- Sits under the head of a guide screw on the round housing of a fire nozzle.
- Datum: the housing's axis. Its outside is a plain cylinder of 54 mm radius, with a tapped M8 hole pointing at the axis.
- The screw is a button head M8×20. Its tip must reach 43.5 mm from the axis, where it runs in the slot of a sliding sleeve. Deeper, it would soon touch the barrel at 42.9.
- Room on the housing: 38 mm to the rear of the screw, 56 mm to the front, and 41° round to either side.
- The sleeve pushes the tip with up to 800 N; the housing's thread takes that.
- The nozzle gets laid down and dragged, so the screw's head must not catch.
- Yearly number: 200.

The screw sets the height. With 20 mm under the head and the tip at 43.5, the head must bear at 63.5 mm from the axis, 9.5 mm above the housing.

A plain spacer of that height would catch on things. So the pad is a low dome, 58 mm across, whose flank slopes up to the flat top with 10 mm roundings. Whatever drags over it rides up toward the head.

I turn the dome and its 9 mm clearance hole from 6061 bar, then mill the underside to the housing's 54 mm radius. The saddle lies flat on the cylinder and can't turn when the screw is tightened. Across the housing the pad covers 32.5° to each side, inside the 41° allowed.

The part in CadQuery (millimetres):

```python
"""Guide pad."""

import cadquery as cq

CLEAR = {3: 3.4, 4: 4.5, 5: 5.5, 6: 6.6, 8: 9}
SHROUD_D = 108
GUIDE_SCREW = 8
PAD_D = 58
PAD_TOP = 63.5

PAD_FOOT = 45


def pad_blank():
    # a half section (r, z)
    outline = (
        cq.Sketch()
        .polygon(
            [(0, PAD_FOOT), (PAD_D / 2, PAD_FOOT), (PAD_D / 2, 52), (19, PAD_TOP), (0, PAD_TOP), (0, PAD_FOOT)]
        )
        .vertices("(>X and (not <Y)) or >>X[-2]")
        .fillet(10)
        .reset()
    )
    return (
        cq.Workplane("XZ")
        .placeSketch(outline)
        .revolve(360, (0, 0, 0), (0, 1, 0))
        .faces(">Z")
        .workplane(origin=(0, 0, PAD_TOP))
        .hole(CLEAR[GUIDE_SCREW])
    )


shroud = cq.Workplane("YZ").circle(SHROUD_D / 2).extrude(PAD_D, both=True)
pad = pad_blank().cut(shroud)

result = pad
```
